Eight drives stand in a ring in a robot hand's forearm. At each, this piece holds the spool's upper bearing and the two idlers that turn its tendons upward.

Datum: forearm axis, z = 0 on the motor plate's top, y outward through the drive, mm.

- Plate: 4 thick, M3 x 8 screw from below at y = 19.3. A locating pocket 1 deep may be cut in it.
- Bearing: 12 outside, 3.5 wide, at y = 32, z = 15.1 to 18.6. The spool below is 13.6 across. Its lower bearing lies in the plate, z = -3.5 to 0, and its tendons leave it at z = 5.7 (+x side) and 13 (-x side).
- Idlers: 11.6 across, 2 wide, on M3 shoulder screws (shoulder 4 x 4). They lie in radial planes 11.25 degrees to each side of y, at radius 20, z = 10.7 (+x side) and 18 (-x side). Bushes stand 0.5 proud.
- Bulkhead: underside at z = 31. Tendons pass through it at radius 15 in the same planes, and press it down with 180 N, 262 at peak.
- Tendon pull: 190 N, 276 at peak, one at a time.
- Neighbouring drives: every 45 degrees.
- 1,600 a year.

The tendon draws the spool inward and the idler outward. With the upper bearing and the idlers on one piece, these pulls bend its foot in opposite ways. The upper tendon loads that bearing with 151 N, which takes 2.5 N m off the idler's 3.4; the lower one loads it with 76 N, which takes 1.3 off 2.0. At most 0.9 N m is left, and 1.3 at peak, which the M3 holds with about 250 N, 5.3 mm from the foot's outer end; the pocket takes the side force that is left.

The stem is a wedge whose sides lie parallel to the two tendon planes, so each idler screw stands square on its face. It is 3.4 mm wide at the inner end and 5.4 at the outer. Its foot sinks 1 mm into the plate, which fixes its angle with a single M3.

A 4 mm thick arm reaches out over the spool. Its 14.6 mm round end leaves 1.3 mm round the bearing, which goes in from below against a lip.

The tendon also pulls the idler up while it presses the bulkhead down. A 3.6 mm strut on top closes that loop: 180 N on 10.2 mm² is 18 MPa, and 26 at peak.

I mill it from 7075, since the arm, wedge and slanted screw faces rule out turning.

The model, in CadQuery:

```python
"""Idler post. z counts from the foot of the forearm, so the motor plate's top lies at z = 119.5; y points outward through the drive.
The upper bearing's pull on its arm takes off most of the bending that the idlers' pull gives its foot.
Its strut bears on the bulkhead next to the tendons' holes, and takes the pull with which the tendons draw plate and bulkhead together."""

import math
import cadquery as cq

LEAD_IN = 0.3
BUSH = (4, 5.5, 2.5, 8)
BUSH_FLANGE = 0.5
JOINT_R, KNUCKLE_R, IDLER_R = 6, 5.4, 5  # of the pulleys, to a tendon's centre
PULLEYS = {"Wrap pulley": (JOINT_R, 2.7), "Knuckle pulley": (KNUCKLE_R, 2.4), "Thumb pulley": (JOINT_R, 2.4), "Middle pulley": (JOINT_R, 4.6),
           "Narrow pulley": (JOINT_R, 1.6), "End pulley": (JOINT_R, 7.8), "Idler": (IDLER_R, 2)}  # radius, width
BULKHEAD_Z = (150.5, 154.5)
FIT = 0.05
STATIONS, MOTOR_CIRCLE = 8, 32
PLATE_Z = (115.5, 119.5)
SPOOL_BEARING = (8, 12, 3.5)
BEARING_PRESS = 0.005
BEARING_LIP = (11, 0.5)
SPOOL_GROOVES = (125.2, 132.5)
IDLER_CIRCLE, IDLER_POST, IDLER_TOP, IDLER_SCREW_R, IDLER_SUNK, POST_THREAD = 20, (16.7, 21.9), 141.5, 19.3, 1, 6  # the centres of the post's two round ends
ARM_R, ARM_Z, ARM_NECK = 7.3, (134.7, 138.7), 1.6  # the post's arm, which holds the spool's upper bearing
STRUT_D = 3.6  # on the post's top, over its screw: it reaches the bulkhead
IDLER_AXLE = (4, 4, 3, 3.5, 6)
PITCH = {2: 0.4, 2.5: 0.45, 3: 0.5, 4: 0.7, 6: 1}
sin = lambda degrees: math.sin(math.radians(degrees))
cos = lambda degrees: math.cos(math.radians(degrees))
SIDES = (-1, 1)  # of the pair of tendons: -1 is the one on the +x side, 1 the one on the -x side
LANE = 90 / STATIONS  # each tendon runs in a radial plane, this far to one side of its drive
IDLER_HEIGHTS = [z + IDLER_R for z in SPOOL_GROOVES]


def turned(outline):
    """The solid of revolution of (radius, z) corners."""
    return cq.Workplane("XZ").polyline(outline).close().revolve(360, (0, 0, 0), (0, 1, 0))


def blind_thread(d, depth):
    """A tapped hole from z = 0 up, drilled two pitches deeper."""
    core, floor = (d - PITCH[d]) / 2, depth + 2 * PITCH[d]
    return turned([(0, 0), (d / 2, 0), (d / 2, depth), (core, depth), (core, floor), (0, floor)])


POST_FACE = PULLEYS["Idler"][1] / 2 + BUSH_FLANGE + FIT  # from an idler's middle
POST_ENDS = [(r, r * sin(LANE) - POST_FACE) for r in IDLER_POST]  # centre, radius


def post(height):
    """An idler post: a wedge whose faces lie along its two lanes."""
    (x0, y0), (x1, y1) = [(half * cos(LANE), r - half * sin(LANE)) for r, half in POST_ENDS]
    (inner, inner_r), (outer, outer_r) = POST_ENDS
    return (
        cq.Workplane("XY")
        .moveTo(x0, y0)
        .lineTo(x1, y1)
        .threePointArc((0, outer + outer_r), (-x1, y1))
        .lineTo(-x0, y0)
        .threePointArc((0, inner - inner_r), (x0, y0))
        .close()
        .extrude(height)
    )


def arm(height):
    """The bearing's disc, with a neck that runs smoothly into the post's outer end."""
    r, half = POST_ENDS[1]
    end, disc = cq.Vector(0, r), cq.Vector(0, MOTOR_CIRCLE)
    reach, span = half + ARM_NECK, MOTOR_CIRCLE - r
    rise = (span**2 + reach**2 - (ARM_R + ARM_NECK) ** 2) / (2 * span)
    neck = cq.Vector(math.sqrt(reach**2 - rise**2), r + rise)  # the centre of the neck's round
    low = end + (neck - end) * (half / reach)
    high = disc + (neck - disc) * (ARM_R / (ARM_R + ARM_NECK))
    middle = neck + (low + high - neck * 2).normalized() * ARM_NECK
    return (
        cq.Workplane("XY")
        .moveTo(low.x, low.y)
        .threePointArc((middle.x, middle.y), (high.x, high.y))
        .threePointArc((0, MOTOR_CIRCLE + ARM_R), (-high.x, high.y))
        .threePointArc((-middle.x, middle.y), (-low.x, low.y))
        .close()
        .extrude(height)
    )


def bearing_seat():
    """From z = 0 up, with the lip that the outer ring stops on."""
    (_, outside, width), (lip, thick) = SPOOL_BEARING, BEARING_LIP
    r = (outside + BEARING_PRESS) / 2
    return turned([(0, 0), (r + LEAD_IN, 0), (r, LEAD_IN), (r, width), (lip / 2, width), (lip / 2, width + thick), (0, width + thick)])


POST_FOOT, AXLE_SUNK = PLATE_Z[1] - IDLER_SUNK, IDLER_AXLE[1] - BUSH[2] - 2 * FIT

strut = (
    cq.Workplane("XY", origin=(0, IDLER_SCREW_R, IDLER_TOP))
    .circle(STRUT_D / 2)
    .extrude(BULKHEAD_Z[0] - IDLER_TOP)
)

part = (
    post(IDLER_TOP - POST_FOOT)
    .translate((0, 0, POST_FOOT))
    .union(strut)
    .union(arm(ARM_Z[1] - ARM_Z[0]).translate((0, 0, ARM_Z[0])))
    .cut(bearing_seat().translate((0, MOTOR_CIRCLE, ARM_Z[0])))
)

for side, z in zip(SIDES, IDLER_HEIGHTS):
    face = cq.Workplane("YZ", origin=(side * POST_FACE, IDLER_CIRCLE, z))  # on the post's faces, once turned into the lane
    for d, depth in ((IDLER_AXLE[0], AXLE_SUNK), (IDLER_AXLE[2], 8)):
        axle = face.circle(d / 2).extrude(side * depth, combine=False)
        part = part.cut(axle.rotate((0, 0, 0), (0, 0, 1), side * LANE))

result = part.cut(blind_thread(3, POST_THREAD).translate((0, IDLER_SCREW_R, POST_FOOT)))
```
